- Carries three suction cups at the tip of a swinging arm and shares out their vacuum.
- Datum: the arm's flat end face and the head's centre; 0° points along the swing axis.
- Arm: clearance holes for two M4 screws, 7 mm off centre at 0° and 180°, and two 4 mm pins, 7 mm off centre at 90° and 270°.
- Cups: M5 stems on a 25 mm circle at 10°, 130° and 250°. Stem and cup are 13 mm high together. The lips belong 30 to 40 mm from the arm's face.
- Vacuum comes through an M5 fitting, 10 mm across, from the side at about 70°; 0.6 bar below atmosphere.
- Payload 0.12 kg, swung at 360°/s.
- At most 45 mm across, and light.
- 100 a year.

Three cups need one supply, without three tubes on a moving arm. I drill the manifold into the head itself, turned from 6061, 36 mm across and 22 mm long, and anodised. With the cups on, the lips stand 35 mm from the arm.

Each duct is a straight 4.2 mm hole, drilled from the rim opposite a cup, through the centre, to that cup. All three cross in the middle, so one inlet feeds them all. Cup angles plus 180° give 70°, 190° and 310°: the first takes the fitting, on a shallow 11 mm seat, and the others take M5 plugs.

The ducts lie 14 mm above the mounting face. The M4 threads and pin holes below them go no deeper than about 9 mm, so nearly 3 mm of metal keeps the vacuum in. The pin holes are a slip fit, and the head comes off without pulling the pins.

A ring 16 mm across and 6 mm high stands in the middle of the front.

The model, in build123d:

```python
"""Head. Three ducts cross at its middle and reach the three cups."""

import math
from build123d import *

PITCH = {3: 0.5, 4: 0.7, 5: 0.8, 6: 1, 8: 1.25}
REAMED = 0.02  # a dowel's hole is this much under size where the pin is pressed in, and over where it slips
HEAD_D = 36
HEAD_L = 22
HEAD_SCREWS = [(-7, 0), (7, 0)]
HEAD_DOWELS = [(0, -7), (0, 7)]
NEST_D, NEST_BORE, NEST_H = 16, 12, 6
CUP_CIRCLE = 25
CUP_ANGLES = [10, 130, 250]
DUCT_Z = 14
FITTING_D = 10
HEAD_OUTSIDE = [(HEAD_D - 1, 0), (HEAD_D, 0.5), (HEAD_D, HEAD_L - 1), (HEAD_D - 2, HEAD_L), (NEST_D, HEAD_L), (NEST_D, HEAD_L + NEST_H - 0.5), (NEST_D - 1, HEAD_L + NEST_H)]
DUCT_ANGLES = [CUP_ANGLES[k] + 180 for k in (2, 0, 1)]  # the first takes the fitting, the others a plug
DUCT_SEAT = HEAD_D / 2 - 1
HIGH = (Align.CENTER, Align.CENTER, Align.MAX)
FACING = {"+X": (0, 90, 0), "-X": (0, -90, 0), "+Y": (-90, 0, 0), "-Y": (90, 0, 0), "+Z": (0, 0, 0), "-Z": (180, 0, 0)}


def spots(side, level, points):
    """Places on the face that looks toward side, z outward. Each point gives the two other coordinates, in order."""
    k = "XYZ".index(side[1])
    return [Location((*p[:k], level, *p[k:]), FACING[side]) for p in points]


def on(side, level, points):
    return Locations(*spots(side, level, points))


def around(d, angles, centre=(0, 0)):
    return [(centre[0] + d / 2 * math.cos(math.radians(a)), centre[1] + d / 2 * math.sin(math.radians(a))) for a in angles]


def radial(angle, r, z):
    """A place on a cylinder about z, looking outward."""
    return Rot(0, 0, angle) * Location((r, 0, z), FACING["+X"])


def bore(d, depth, lead_in=0):
    Cylinder(d / 2, depth, align=HIGH, mode=Mode.SUBTRACT)
    if lead_in:
        Cone(d / 2, d / 2 + lead_in, lead_in, align=HIGH, mode=Mode.SUBTRACT)


def tap_drill(d):
    return round(d - PITCH[d] + 0.01, 1)


def tapped(d, depth):
    """A blind thread, with its tap drill three pitches deeper."""
    bore(d, depth)
    bore(tap_drill(d), depth + 3 * PITCH[d])


def reamed(d, depth):
    """A blind dowel hole, with its drill a little deeper."""
    bore(d, depth)
    bore(round(d) - 0.2, depth + 1)


def turned(*points):
    """The half section of a round piece from (diameter, z) corners, to revolve about z."""
    with BuildSketch(Plane.XZ) as half:
        Polygon(*[(d / 2, z) for d, z in points], align=None)
    return half.sketch


with BuildPart() as head:
    revolve(turned((0, 0), *HEAD_OUTSIDE, (NEST_BORE, HEAD_L + NEST_H), (NEST_BORE, HEAD_L - 2), (0, HEAD_L - 2)), Axis.Z)
    with on("+Z", HEAD_L, around(CUP_CIRCLE, CUP_ANGLES)):
        bore(5, 5)
        bore(tap_drill(5), HEAD_L - DUCT_Z + 2.5)
    with Locations(radial(DUCT_ANGLES[0], HEAD_D / 2, DUCT_Z)):
        bore(FITTING_D + 1, HEAD_D / 2 - DUCT_SEAT)
    with Locations(*[radial(a, HEAD_D / 2, DUCT_Z) for a in DUCT_ANGLES]):
        bore(5, 6.5)
        bore(tap_drill(5), (HEAD_D + CUP_CIRCLE) / 2)
    with on("-Z", 0, HEAD_SCREWS):
        tapped(4, 7)
    with on("-Z", 0, HEAD_DOWELS):
        reamed(4 + REAMED, 6.5)

result = head.part
```
